In a gas-filled switchgear tank, this conductor joins one phase's two cable contacts to its bushing in the rear wall. The datum is the switch's shaft, seen from the back, x right and y up.

- Contacts: M10 joints 122 from the shaft, one straight down, one 60° further to the right. The conductor lies on their front faces.
- Keep clear of the contacts' supports: each ends in a flat 44 wide, 100 from the shaft, whose corners reach radius 102.
- Bushing: a 32 round end with an M10 thread at (-101.6, +59), facing forward, 263 behind the contacts' front faces.
- The next phase's conductor, 40 wide, runs back at x = 0, 280 to 290 below the shaft.
- Keep 30 of gas to other phases and to the tank.
- Gas pressure parts the walls that carry switch and bushing by up to 4 mm.
- 630 A, at most 3.5 A/mm².
- 240 a year.

The walls' movement decides the shape. A bar that ran back level with the lower contact would rise only 186 to the bushing. Bent by 4 mm, a 40 x 10 leg that short pushes with 12EI x 4 / 186³ = 2.9 kN. So the lead first drops, runs back with its underside 290 below the shaft, and then rises 349. The same sum gives 0.43 kN.

It is one piece of 10 mm copper, laser-cut and bent twice with an inside radius of 12. Its front is a flat arc from radius 107 to 147, which picks up both contacts and clears their supports by 7, and by 4.6 at the corners. The rest is a strip 40 wide.

At an 11 bolt hole 290 mm² remains, or 2.2 A/mm². The next phase's lead runs 61 away, twice the gap required. The end at the bushing is rounded, because a square corner would raise the field there. Silver keeps the joints good.

The model, in CadQuery:

```python
"""Direct lead A. Joins a phase's two cable contacts, drops, runs back, and rises to its bushing.

x and y count from the switch's shaft, z from the outside of the tank's front wall to the rear.
"""

from math import cos, radians, sin
import cadquery as cq

TANK_D = 914
TANK_Z = 305
SWITCH_Y = 500
POLE_PITCH, BUSHING_LOW, BUSHING_STEP = 101.6, 610 - TANK_Z, 127
POLE_XS = [POLE_PITCH, 0, -POLE_PITCH]
BUSHING_YS = [BUSHING_LOW + k * BUSHING_STEP for k in range(3)]
ROD_IN = 144
PHASE_PITCH = 130
PHASE_ZS = [255 + k * PHASE_PITCH for k in range(3)]
CABLE_JAWS = (270, 330)
FINGER_T = 3
JAW_R = 122
JAW_GAP = 10
BAR_WIDE, COPPER_T, COPPER_BEND = 40, 10, 12  # bus, leads and links
FORK_R = 107
JAW_HALF = JAW_GAP / 2 + FINGER_T
BAR_ZS = [z - JAW_HALF - COPPER_T / 2 for z in PHASE_ZS]  # the bars lie on the jaws' front faces
DIRECT_LEAD_Y = -290  # underside of the lead
LINK_Z = TANK_D - ROD_IN - COPPER_T


def polar(r, angle):
    return r * cos(radians(angle)), r * sin(radians(angle))


def sector(plane, r0, r1, a0, a1):
    mid = (a0 + a1) / 2
    return (
        plane.moveTo(*polar(r0, a0))
        .threePointArc(polar(r0, mid), polar(r0, a1))
        .lineTo(*polar(r1, a1))
        .threePointArc(polar(r1, mid), polar(r1, a0))
        .close()
    )


phase = 2

x, z, half = POLE_XS[phase], BAR_ZS[phase], BAR_WIDE / 2
level, top = DIRECT_LEAD_Y, BUSHING_YS[phase] - SWITCH_Y
knee = -FORK_R - half
front, back = z - COPPER_T / 2, LINK_Z + COPPER_T

# the fork across the two cable contacts, with its arm out to the pole
bar = cq.Workplane("XY", origin=(0, 0, front))
fork = sector(bar, FORK_R, FORK_R + BAR_WIDE, CABLE_JAWS[0] - 11, CABLE_JAWS[1] + 8).extrude(COPPER_T)
arm = bar.center((x - 8) / 2, knee).slot2D(-8 - x + BAR_WIDE, BAR_WIDE).extrude(COPPER_T)
jaw_holes = bar.pushPoints([polar(JAW_R, a) for a in CABLE_JAWS]).circle(11 / 2).extrude(COPPER_T)

# the folded bar, drawn in z and y
SIDE_VIEW = cq.Plane(origin=(x + half, 0, 0), xDir=(0, 0, 1), normal=(-1, 0, 0))
strap = (
    cq.Workplane(SIDE_VIEW)
    .polyline([
        (front, knee),
        (front, level),
        (back, level),
        (back, top),
        (back - COPPER_T, top),
        (back - COPPER_T, level + COPPER_T),
        (front + COPPER_T, level + COPPER_T),
        (front + COPPER_T, knee),
    ])
    .close()
    .extrude(BAR_WIDE)
)
strap = strap.edges("|X").edges(">>Y[1]").fillet(COPPER_BEND)
strap = strap.edges("|X").edges("<Y").fillet(COPPER_BEND + COPPER_T)

# the rounded end at the bushing
end = cq.Workplane("XY", origin=(x, top, LINK_Z))
pad = end.circle(half).extrude(COPPER_T)
bolt_hole = end.circle(11 / 2).extrude(COPPER_T)

result = fork.union(arm).cut(jaw_holes).union(strap).union(pad).cut(bolt_hole)
```
